- Stiffens a rubber air seal from inside, so that the seal grips its seat and can't fold into the air stream.
- Rubber stem: 12 mm bore, 9.5 mm deep, ending at a small lip; 17.4 mm outside. Its lower 5 mm sit in a 17 mm metal bore; the rest stands free in a 21 mm one.
- Air way below: 10 mm; it must not be narrowed.
- Pushed into the rubber by hand, without cutting it.
- Compressed air at up to 7 bar, with some moisture and oil.
- 3,600 a year, at the lowest cost.

A plain tube is enough. Brass C360 doesn't rust in moist air and cuts fast, so each sleeve is turned and parted from bar in one chucking, then tumbled to take off the burrs.

The bore is 10 mm, the same as the air way. The outside is 12.4 mm, 0.4 mm over the rubber's bore, which leaves a 1.2 mm wall. With the sleeve in, 2.7 mm of rubber has to fit a 2.3 mm gap along the lower 5 mm; that 15 % squeeze holds seal and sleeve in place.

The length of 9.5 mm fills the stem up to its lip. Both outer edges have 0.5 mm chamfers, so the sleeve goes in either way round and doesn't cut the rubber.

The part in CadQuery (millimetres):

```python
"""Bushing sleeve."""

import cadquery as cq

EDGE = 0.5  # chamfers on the two outer edges
AIR_D = 10
SLEEVE_D, SLEEVE_L, SLEEVE_GRIP = 12, 9.5, 0.4

result = (
    cq.Workplane("XY")
    .circle((SLEEVE_D + SLEEVE_GRIP) / 2)
    .extrude(SLEEVE_L)
    .faces("<Z or >Z")
    .edges()
    .chamfer(EDGE)
    .cut(cq.Workplane("XY").circle(AIR_D / 2).extrude(SLEEVE_L))
)
```
